This part carries a robot joint's drive board, cools it and holds the brake's solenoid. Visitors see it, in our red. 600 a year.

Heights count from the motor cover below; angles from the cable side.
- Cover: M3 threads 44 mm off axis at 90°, 210° and 330°; 3 mm dowels at 104° and 224°.
- A brake star turns at 2.2 to 3.7 mm, out to 36.5 mm radius.
- Encoder rings, up to Ø55, end at 17.1 mm. The board's chips, 0.9 mm deep, must run 0.4 mm above them.
- Board: Ø96, hottest between 231° and 289°, with a 0.5 mm thermal pad there.
- Solenoid: Ø13, 13 mm long with its Ø8.5 x 2.5 mm nose, 36 mm off axis at 150°. Its pin drops 2.4 mm to catch the star, with up to 470 N sideways.
- Cables pass beyond 42 mm radius, from 16 mm off centre toward 270° to 21 mm toward 90°. Ø9 posts pass 46.8 mm off axis at 60°, 180° and 300°.
- Housing bore: 101 mm.

The encoder gap sets the height: 17.1 + 0.4 + 0.9 = 18.4 mm. I turn the body from 6061-T6, which conducts well and takes red anodising, then mill it.

The board rests on three lands, 0.4 mm above the 18 mm face. They fix the gap, and squeeze the 0.5 mm pad to 0.4 mm under the hot area.

Below, a Ø75.6 room 4.4 mm high clears the star by 1.3 mm at its tips and 0.7 mm above. A Ø56 bore clears the encoder rings. The solenoid's stepped pocket leaves 1.5 mm of wall to that bore. Its nose sits right above the star, so the pin is held close to where it is struck. The 470 N push comes at 2.95 mm, below the nose's middle at 5.65 mm, and the Ø13 body, with its middle at 12.15 mm, holds against the tilt. So the nose takes about 470 × (12.15 - 2.95) / (12.15 - 5.65) = 665 N, and 665 / (8.5 × 2.5) = 31 MPa on the aluminium, which yields at about 275 MPa. Two dowel holes pass that push to the cover.

The Ø96 rim is notched for cables and posts, and ribbed with shallow flutes where visitors see it.

The part in CadQuery (millimetres):

```python
"""Large heat sink."""

import math
import cadquery as cq

BREAK = 0.3  # broken edge
CLEARANCE = {2.5: 2.9, 3: 3.4, 4: 4.5, 5: 5.5, 6: 6.6, 8: 9}
POST_ANGLES = (60, 180, 300)  # all angles round a joint count from its port
DRIVE_ANGLES = (90, 210, 330)
DRIVE_DOWEL, DRIVE_DOWEL_ANGLES = 3, (104, 224)  # through cover, heat sink and board: they take the brake's push and keep the encoders' zero
LAND, LAND_WIDTH = 0.4, 6  # the board is screwed down on three raised lands of the heat sink
FLUTE_D, FLUTE_DEPTH, FLUTE_FOOT, FLUTE_STEP = 6, 0.6, 6, 7.5  # the heat sink's ribbed rim; the step in degrees
FLUTE_GROUPS = ((37.5, 2), (75, 9), (165, 1), (195, 13), (315, 3))  # between its notches: first angle, count
NOTCH_CORNER = 3.5
PIN_ANGLE = 150  # the brake's solenoid
STAR_ROOM = 4.4
RING_ROOM = 56

d = 96
height = 18  # of the heat sink
notch = (39.5, 39, 2)  # the cables' way past it: distance from the axis, width, offset
post_notch = (46.8, 5.8)  # round the cap's posts: distance from the axis, radius
screw = 3  # thread
screw_r = 44
pin_r = 36
solenoid_d = 13
nose = (8.5, 2.5)  # diameter, length. It stands in the heat sink and guides the pin close to the star
board_z = height + LAND

SINK_WINDOW = (7, 9)  # beside the solenoid: width, depth
FLUTE_ANGLES = [first + k * FLUTE_STEP for first, count in FLUTE_GROUPS for k in range(count)]
flute_r = (d + FLUTE_D) / 2 - FLUTE_DEPTH


def polar(r, angle):
    return r * math.cos(math.radians(angle)), r * math.sin(math.radians(angle))


def circle_of(r, angles):
    """Places on a circle."""
    return [polar(r, a) for a in angles]


def drilled(places, diameter, depth):
    """Holes down from the board."""
    return cq.Workplane("XY", origin=(0, 0, board_z)).pushPoints(places).circle(diameter / 2).extrude(-depth)


room, rim = pin_r + 1.8, screw_r - LAND_WIDTH / 2
heat_sink_profile = [
    (room, 0),
    (d / 2 - BREAK, 0),
    (d / 2, BREAK),
    (d / 2, board_z),
    (rim, board_z),
    (rim, height),
    (RING_ROOM / 2, height),
    (RING_ROOM / 2, STAR_ROOM),
    (room, STAR_ROOM),
]
sink = cq.Workplane("XZ").polyline(heat_sink_profile).close().revolve(360, (0, 0), (0, 1))

# the rim is lowered between the lands
lands = (
    cq.Workplane("XY", origin=(0, 0, height))
    .polarArray(screw_r, DRIVE_ANGLES[0], 360, len(DRIVE_ANGLES))
    .rect(2 * LAND_WIDTH, LAND_WIDTH)
    .extrude(LAND)
)
sink = sink.cut(cq.Workplane("XY", origin=(0, 0, height)).circle(d / 2 + 1).extrude(LAND).cut(lands))

# the cables' notch and those for the cap's posts
cable_notch = (
    cq.Workplane("XY")
    .center(notch[0] + 20, notch[2])
    .rect(40, notch[1])
    .extrude(board_z)
    .edges("|Z")
    .fillet(NOTCH_CORNER)
)
post_notches = (
    cq.Workplane("XY")
    .polarArray(post_notch[0] + 10, POST_ANGLES[0], 360, len(POST_ANGLES))
    .slot2D(20 + 2 * post_notch[1], 2 * post_notch[1])
    .extrude(board_z)
)
sink = sink.cut(cable_notch).cut(post_notches)

seat = circle_of(pin_r, [PIN_ANGLE])
sink = (
    sink
    .cut(drilled(circle_of(flute_r, FLUTE_ANGLES), FLUTE_D, board_z - FLUTE_FOOT))
    .cut(drilled(circle_of(screw_r, DRIVE_ANGLES), CLEARANCE[screw], board_z))
    .cut(drilled(circle_of(screw_r, DRIVE_DOWEL_ANGLES), DRIVE_DOWEL, board_z))
    .cut(drilled(seat, solenoid_d, board_z - STAR_ROOM - nose[1]))
    .cut(drilled(seat, nose[0], board_z))
)

window = (
    cq.Workplane("XY")
    .box(20, *SINK_WINDOW, centered=(True, True, False))
    .translate((pin_r + 10, 0, height - SINK_WINDOW[1]))
    .rotate((0, 0, 0), (0, 0, 1), PIN_ANGLE)
)
result = sink.cut(window)
```
